Three battery leads must follow a carriage that moves 40 mm each way without kinking or catching on the boards below. Datum z = 0: a disc's front face, aft positive; x to starboard, y up from the hull axis.
- Leads: 5 mm, smallest bend radius 37.5. They arrive at x = 40, 45.2 and 50.4, y = 38.5, turn back in level loops, and end fixed at x = -35, -40.2 and -45.4, held by a 2.5 mm cable tie. Plugs are on, so no closed holes.
- Loop centre: z = 197, moving 20 each way.
- That disc is 10 thick, with a 10.4 high notch round the row, open to the rim. The next disc is at z = 272.
- Support: two 10 mm spacers at x = ±51, y = 27, running between the discs.
- Fuses under the loops' front part must be reachable.
- Passes a 138 mm bore; 10 a year.

A loop that rolls on a flat floor moves half as far as the carriage and keeps its radius, so the leads never bend tighter than 37.5 mm.

The leads first slide in a trough 161 long, whose front mouth, flared by 1 mm, lines the disc's notch. A 4.6 mm slit along it lets the 5 mm leads be pressed in with their plugs on. Then comes a flat pan up to the next disc. The outer loop's edge reaches z = 217 + 47.9 + 2.5 = 267, still on the pan. Fences 5 mm high keep the loops from climbing off at the sides.

A bay 66 wide is cut from the pan's front inside the smallest loop, and the fuses are reached through it. At the pan's front edge a tongue with a bead takes the tie for the standing ends.

Four eyes slip over the spacers with 0.2 mm play, so it needs no screws. Trough, pan and eyes come out as one PA12 print with 2.2 mm walls.

The model, in build123d:

```python
"""Lead guide. z = 0 is the front face of the notched disc. The leads slide in the trough, roll on the pan between its fences, and are tied to its tongue.
Its eyes hang on the upper spacers, and the fuses are reached through its bay."""

from build123d import *

FORE_LENGTH = 457
MODULE_LENGTH = 200
END_LIP, HULL_LIP, MODULE_LIP, BAND = 16, 12, 7, 22
BOW = 268  # stations are counted aft from the vehicle's nose tip
FORE_TUBE = BOW + END_LIP
FORE_JOINT = FORE_TUBE + FORE_LENGTH + HULL_LIP
MODULE_TUBE = FORE_JOINT + BAND + MODULE_LIP
AFT_JOINT = MODULE_TUBE + MODULE_LENGTH + MODULE_LIP + BAND
AFT_SPIGOT = 57
DISC_R = 68.8
SLIDE_DISC = 10
TIE_RODS = ((51, 27), (-51, 27), (22, -47), (-22, -47))
SPACER_D = 10
TRAVEL, BUFFER = 40, 10
BLOCK = 93
BLOCKS = 3
CARRIAGE_PLATE = 6
CARRIAGE_LENGTH = BLOCKS * BLOCK + 2 * CARRIAGE_PLATE
FRONT_DISC = AFT_JOINT + AFT_SPIGOT + 4 + SLIDE_DISC  # its inner face
CARRIAGE_AT = FRONT_DISC + BUFFER + TRAVEL
MID_DISC = CARRIAGE_AT + CARRIAGE_LENGTH + TRAVEL + BUFFER
AFT_BAY = 262
TRAY_DISC = MID_DISC + SLIDE_DISC + AFT_BAY
PACK_LEAD_D, PACK_LEAD_U, PACK_LEAD_V, PACK_LEAD_PITCH = 5, 40, 38.5, 5.2  # three in a level row
LOOP_R, LOOP_AT = 7.5 * PACK_LEAD_D, TRAY_DISC - 75  # the innermost rolling loop, and its centre at mid-travel
TROUGH_WALL, TROUGH_PLAY, TROUGH_SLIT, TROUGH_R, TROUGH_FLARE = 2.2, 0.3, 4.6, 68.3, 1  # the leads are pressed in through the slit
PRINT_PLAY = 0.2
PAN_AT, PAN_MARGIN, PAN_TONGUE, PAN_FENCE, PAN_EYE = LOOP_AT - TRAVEL / 2 - 16, 4.5, 14, 5, 8
TIE_STRAP = 1
TIE_BEAD = 1
LEAD_ROW = [PACK_LEAD_U + k * PACK_LEAD_PITCH for k in range(BLOCKS)]
LOOP_U = PACK_LEAD_U - LOOP_R
FIXED_ROW = [2 * LOOP_U - u for u in LEAD_ROW]  # the loops' standing legs
BASE = (Align.CENTER, Align.CENTER, Align.MIN)
TROUGH_V, TROUGH_BORE = PACK_LEAD_V + TROUGH_PLAY, PACK_LEAD_D + 2 * TROUGH_PLAY
TROUGH_HEIGHT = TROUGH_BORE + 2 * TROUGH_WALL
ROW_WIDTH, ROW_FLOOR = LEAD_ROW[-1] - LEAD_ROW[0] + PACK_LEAD_D, PACK_LEAD_V - PACK_LEAD_D / 2


def trough(length):
    """It lines the notch and holds the three leads in their row; its mouth at z = 0 is flared."""
    middle = (LEAD_ROW[1], TROUGH_V)
    with BuildSketch() as way:
        with Locations(middle):
            SlotOverall(ROW_WIDTH + 2 * TROUGH_PLAY, TROUGH_BORE)
    with BuildPart() as part:
        with BuildSketch():
            with Locations(middle):
                SlotOverall(ROW_WIDTH + 2 * (TROUGH_PLAY + TROUGH_WALL), TROUGH_HEIGHT)
        extrude(amount=length)
        extrude(way.sketch, amount=length, mode=Mode.SUBTRACT)
        chamfer(part.faces().sort_by(Axis.Z)[0].inner_wires()[0].edges(), TROUGH_FLARE)
        with Locations((LEAD_ROW[-1], TROUGH_V)):
            Box(TROUGH_SLIT, TROUGH_HEIGHT, length, align=(Align.CENTER, Align.MIN, Align.MIN), mode=Mode.SUBTRACT)
        with Locations((LEAD_ROW[-1], TROUGH_V + TROUGH_BORE / 2)):
            Box(TROUGH_HEIGHT, TROUGH_HEIGHT, length, align=Align.MIN, mode=Mode.SUBTRACT)
    return part.part


def tie_tongue(length):
    """The leads are tied down on it; the bead under its tip, at +z, keeps the tie on."""
    with BuildPart() as tongue:
        with BuildSketch():
            with Locations((0, ROW_FLOOR)):
                RectangleRounded(ROW_WIDTH, TROUGH_WALL, TIE_STRAP, align=(Align.CENTER, Align.MAX))
        extrude(amount=length)
        with Locations((0, ROW_FLOOR - TROUGH_WALL, length)):
            Box(ROW_WIDTH - 2 * TIE_STRAP, TIE_BEAD, TIE_BEAD, align=(Align.CENTER, Align.MAX, Align.MAX))
    return tongue.part


pan, end, forward = PAN_AT - MID_DISC, TRAY_DISC - MID_DISC - PRINT_PLAY, LOOP_AT - TRAVEL / 2 - MID_DISC
reach, eye, (rod_u, rod_v) = LEAD_ROW[-1] - LOOP_U + TROUGH_BORE / 2, SPACER_D / 2 + PRINT_PLAY, TIE_RODS[0]
way, tongue = trough(pan), Pos(FIXED_ROW[1], 0, pan) * Rot(0, 180, 0) * tie_tongue(PAN_TONGUE)
with BuildPart() as guide:
    with Locations((0, ROW_FLOOR, pan)):
        Box(2 * TROUGH_R, TROUGH_WALL, end - pan, align=(Align.CENTER, Align.MAX, Align.MIN))
    with Locations(*[(LOOP_U + side * (reach + TROUGH_WALL / 2), ROW_FLOOR, pan) for side in (1, -1)]):
        Box(TROUGH_WALL, PAN_FENCE, end - pan, align=(Align.CENTER, Align.MIN, Align.MIN))
    with BuildSketch(Plane.XZ):
        SlotCenterPoint((LOOP_U, pan), (LOOP_U, forward), 2 * (LOOP_R - PAN_MARGIN))
    extrude(amount=-DISC_R, mode=Mode.SUBTRACT)
    add([way, tongue])
    for u, z in ((rod_u, SLIDE_DISC + PRINT_PLAY), (-rod_u, pan), (rod_u, end - PAN_EYE), (-rod_u, end - PAN_EYE)):
        with BuildSketch(Plane.XY.offset(z)):
            with Locations((u, rod_v)):
                Circle(eye + TROUGH_WALL)
                Rectangle(SPACER_D, ROW_FLOOR - rod_v, align=(Align.CENTER, Align.MIN))
                Circle(eye, mode=Mode.SUBTRACT)
        extrude(amount=PAN_EYE)
    Cylinder(TROUGH_R, end, align=BASE, mode=Mode.INTERSECT)

result = guide.part
```
